This part carries the moving jaw of an inside micrometer and slides in an 8 mm lapped bore, 42.7 mm long, while the measuring spindle turns inside it. From its front end: a cap with an M7 x 0.5 thread screws on, then comes the jaw's hub, 7 mm in bore and 11 mm long, from 2.5 to 13.5 mm. The spindle has a 4.77 mm journal from 0.3 to 13.5 mm, a 4.5 mm shank behind it, and a 7.14 mm shoulder that pushes at 60 mm. Inside the cap, a sprung 6.2 mm collar on the spindle's nose bears on the tube's front face and pushes the tube back to shut the jaws. A 2.4 mm lock pad must reach the journal from below at 8 mm. A fixed key 1.495 mm wide and 2.49 mm long, its tip 3.5 mm from the axis, stops rotation; it travels from 19 to 46.2 mm, also below. The contacts load the jaw with 6 N, 24.7 mm off the axis; forced shut, the jaws put 490 N along the tube. Play may be 0.005 mm at most. Oily shop; 3,000 a year.

Sliding fit and wear settle the material: 420 stainless, turned, milled, hardened, ground, then lapped with its barrel. The outside is 7.997 mm, for 0.003 to 0.005 mm of play.

The jaw's seat is 7.015 mm, a 0.015 mm press fit, and ends on a shoulder at 13.5 mm that sets the jaw's place. The cap's thread in front of it clamps the hub there, and holds it when the jaws are forced shut.

Only the front 13.5 mm of the bore is a 4.8 mm bearing for the journal. Behind it the bore opens to 5 mm, clear of the shank, so the long part needs no grinding.

The keyway is 1.5 mm wide and 32.2 mm long, enough for the key's travel with its full width clear of the rounded ends. It is 0.7 mm deep: 0.2 mm below the key's tip, with 0.8 mm of wall left. A 3.2 mm hole lets the lock pad through.

CAD program (CadQuery, mm):

```python
"""Guide tube."""

import cadquery as cq

INCH = 25.4
LARGEST = 2 * INCH
OVERTRAVEL = 0.6
PRESS = 0.015
GUIDE = 0.003  # the barrel is honed after pressing, then paired with a tube and lapped to 0.003 to 0.005 of play
EDGE, SMALL_EDGE = 0.3, 0.15
LEAD_IN, LEAD_IN_L = 0.2, 0.4  # a 14 degree cone that starts a press fit
RELIEF_W, UNDERCUT = 1.5, 0.8  # reliefs before shoulders
HUB_L = 11
TIP_REACH = 12.1
LUG_X = HUB_L / 2
WIDEST_GAP = LARGEST + OVERTRAVEL - 2 * TIP_REACH
TUBE_D = 8
TUBE_SEAT_D, TUBE_NOSE, TUBE_TAIL = 7, 2.5, 46.5  # the outer jaw sits between the seat's shoulder and the end cap
TUBE_BORE, TUBE_CLEAR = 4.8, 5  # the bore bears the spindle under the jaw only, and is clear of it behind
KEY_D = 2.5
KEY_W = 1.5
KEYWAY_DEPTH = 0.7
TUBE_SHOULDER, PAD_X = TUBE_NOSE + HUB_L, TUBE_NOSE + LUG_X
TUBE_L = TUBE_SHOULDER + TUBE_TAIL
KEYWAY_X, KEYWAY_L = PAD_X + HUB_L + WIDEST_GAP / 2, WIDEST_GAP + 2 * KEY_D
PAD_HOLE = 3.2


def section(*points):
    return cq.Workplane("XY").polyline([(x, d / 2) for x, d in points]).close()


def start(x, d, edge=EDGE):
    """A diameter that begins at x with a chamfer."""
    return [(x, d - 2 * edge), (x + edge, d)]


def end(x, d, edge=EDGE):
    """A diameter that ends at x with a chamfer."""
    return [(x - edge, d), (x, d - 2 * edge)]


def step(x, *diameters):
    return [(x, d) for d in diameters]


TUBE_SEAT = [(TUBE_NOSE + RELIEF_W, TUBE_SEAT_D + PRESS - LEAD_IN), (TUBE_NOSE + RELIEF_W + LEAD_IN_L, TUBE_SEAT_D + PRESS),
             *step(TUBE_SHOULDER, TUBE_SEAT_D + PRESS, TUBE_D - GUIDE)]

core = TUBE_SEAT_D - UNDERCUT
tube = section(
    *start(0, TUBE_SEAT_D), *step(TUBE_NOSE, TUBE_SEAT_D, core), (TUBE_NOSE + RELIEF_W, core), *TUBE_SEAT, *end(TUBE_L, TUBE_D - GUIDE),
    (TUBE_L, TUBE_CLEAR + 2 * SMALL_EDGE), (TUBE_L - SMALL_EDGE, TUBE_CLEAR), *step(TUBE_SHOULDER, TUBE_CLEAR, TUBE_BORE), (0, TUBE_BORE),
).revolve(360, (0, 0, 0), (1, 0, 0))

keyway = (
    cq.Workplane("XY", origin=(KEYWAY_X, 0, KEYWAY_DEPTH - TUBE_D / 2))
    .slot2D(KEYWAY_L, KEY_W)
    .extrude(-KEYWAY_DEPTH)
)
pad_hole = cq.Workplane("XY", origin=(PAD_X, 0, -TUBE_D)).circle(PAD_HOLE / 2).extrude(TUBE_D)

result = tube.cut(keyway).cut(pad_hole)
```
